- Props up a long lens in front of a gimbal's camera plate, at a height that the user sets.
- Datum: the top of the plate's pads, on its centre line. This part stands against the plate's front end face, which reaches from 0.5 to 10 mm below the datum.
- It is held by an M4 x 20 bolt, 5 mm below the datum, with a round spacer 8 mm across and 7 mm long under the hand knob. The knob's wings reach 11 mm from the bolt's axis. The thread in the plate is 12 mm deep.
- Height setting: 25 mm of travel, starting with the lens about level with the plate's top.
- Lenses are round, of many diameters, and must not roll sideways.
- Load: 31 N downward, half of a 3.2 kg rig's weight at 2 g. Hand torque on the bolt: about 0.4 N m.
- Outdoors, in dry weather.
- One per gimbal, 50,000 a year.

A flat plate with a slot does the whole job, so I blank it from 4 mm strip of 5052 and anodise it. With the 7 mm spacer, the bolt still has 9 mm of thread in the plate.

The slot is 4.3 mm wide and 29 mm long, which gives the 4 mm bolt its 25 mm of travel. Tightened to 0.4 N m, the bolt clamps with about 500 N. At a friction of 0.2 that holds 100 N, three times the load.

The lens passes over the hand knob, whose wings sweep up to 6 mm above the datum. In the lowest 6 mm of travel an 80 mm lens blocks them, so only 19 of the 25 mm can be used. I therefore ask the knob's designer for an M4 x 20 socket head screw in its place, on the same spacer and turned with a 3 mm hex key. Its 7 mm head stays 1.5 mm below the datum and the 8 mm spacer 1 mm, while the lens at its lowest lies level with the datum: that frees all 25 mm. The slot takes this screw unchanged.

The head is 40 mm wide. Its top edge dips in a shallow vee with a rounded bottom, which centres lenses of different diameters. Below the head the stem narrows to 25 mm.

The slot ends only 1.9 mm below the dip. A punch would tear so thin a bridge in 4 mm metal, so the slot is milled after blanking. Both cuts leave burrs where the lens and the user's fingers lie, so the part is tumbled with ceramic chips before anodising, which breaks the edges of both faces and of the slot by 0.3 mm.

The model, in CadQuery:

```python
"""Lens support. Height runs along y, with y = 0 at the datum and x = 0 on the centre line; z = 0 lies against the plate's end face."""

import cadquery as cq

SUPPORT_T, SUPPORT_W, SUPPORT_STEM = 4, 40, 25
SUPPORT_Z, SUPPORT_SCREW_Z, SUPPORT_TRAVEL = (-36.8, 3), -5, 25
SUPPORT_EDGE = 0.3  # tumbling breaks the blanked and milled edges by this much


def support_corners():
    """The outline's corners, each with its radius."""
    (foot, top), wide, stem = SUPPORT_Z, SUPPORT_W / 2, SUPPORT_STEM / 2
    half = [(stem, foot, 4), (stem, -20, 4.2), (wide, -16, 2), (wide, top, 2), (wide - 4.5, top, 2)]
    return half + [(0, top - 5, 18)] + [(-x, z, r) for x, z, r in half[::-1]]


def support_blank():
    corners = support_corners()
    blank = cq.Workplane("XY").polyline([(x, y) for x, y, _ in corners]).close().extrude(SUPPORT_T)
    for x, y, radius in corners:
        corner = cq.selectors.NearestToPointSelector((x, y, SUPPORT_T / 2))
        blank = blank.edges("|Z").edges(corner).fillet(radius)
    return blank


def support_slot():
    low, high = SUPPORT_SCREW_Z - SUPPORT_TRAVEL - 2, SUPPORT_SCREW_Z + 2
    return (
        cq.Workplane("XY")
        .center(0, (low + high) / 2)
        .rect(4.3, high - low)
        .extrude(SUPPORT_T)
        .edges("|Z")
        .fillet(2.1)
    )


result = support_blank().cut(support_slot()).faces("<Z or >Z").edges().chamfer(SUPPORT_EDGE)
```
